Fourteen magnets of a small motor need a ring round them that carries their flux from pole to pole and holds them in at speed.

With the motor's underside as z = 0, the magnets are 4 mm wide, 5 mm high and 1.7 mm thick. They stand from z 6.5 to 11.5 with their backs on a 26.06 mm circle, alternate in polarity, and give about 0.8 T. The bell that drives the ring has a 26.13 mm spigot from z 11 up to a shoulder at z 13. Notches in the spigot's foot, up to z 11.5, take the tops of the magnets and space them. That joint passes 0.05 N m.

The motor stands in a 30 mm recess that reaches up to z 6, and its wires pass out underneath, up to about z 3.5. The rotor turns at 18,100 rpm in damp outdoor air. Annual need: 2,000.

Flux decides the material: aluminium would not carry it, mild steel does. Half of each magnet's flux turns each way, so 2 mm of width at 0.8 T enters a 0.9 mm wall and gives about 1.8 T. That is close to saturation, so I go no thinner.

The bore is 26.1 mm, which gives a 0.03 mm press on the spigot and 0.02 mm for the bond behind the magnets. The outside is then 27.9 mm and clears the recess by about 1 mm. The ring runs from z 5.2 to the shoulder at z 13, so it overlaps the magnets at both ends and stays above the wires.

At full speed each 0.25 g magnet pushes outward with about 11 N, and together with the ring's own mass that adds less than 10 MPa of hoop stress. The ring is bored, turned and parted from steel tube in one chucking, so bore and outside run true. A 0.2 mm chamfer leads the spigot in. Paint keeps rust off the outside and the lower end. The bore and the top face are masked, since even 0.02 mm of paint would fill the gap for the bond and take the press from 0.03 to 0.07 mm. Once the magnets are in, a thin coat of lacquer covers the steel left bare in the bore.

CAD program (CadQuery, mm):

```python
"""Rotor ring."""

import cadquery as cq

BELL_D = 27.9
RING_BORE = 26.1
RING_Z = 5.2
RING_TOP = 13
RING_EDGE = 0.2

rotor = (
    cq.Workplane("XY")
    .workplane(offset=RING_Z)
    .circle(BELL_D / 2)
    .circle(RING_BORE / 2)
    .extrude(RING_TOP - RING_Z)
    .faces(">Z")
    .edges()
    .chamfer(RING_EDGE)
)

result = rotor
```
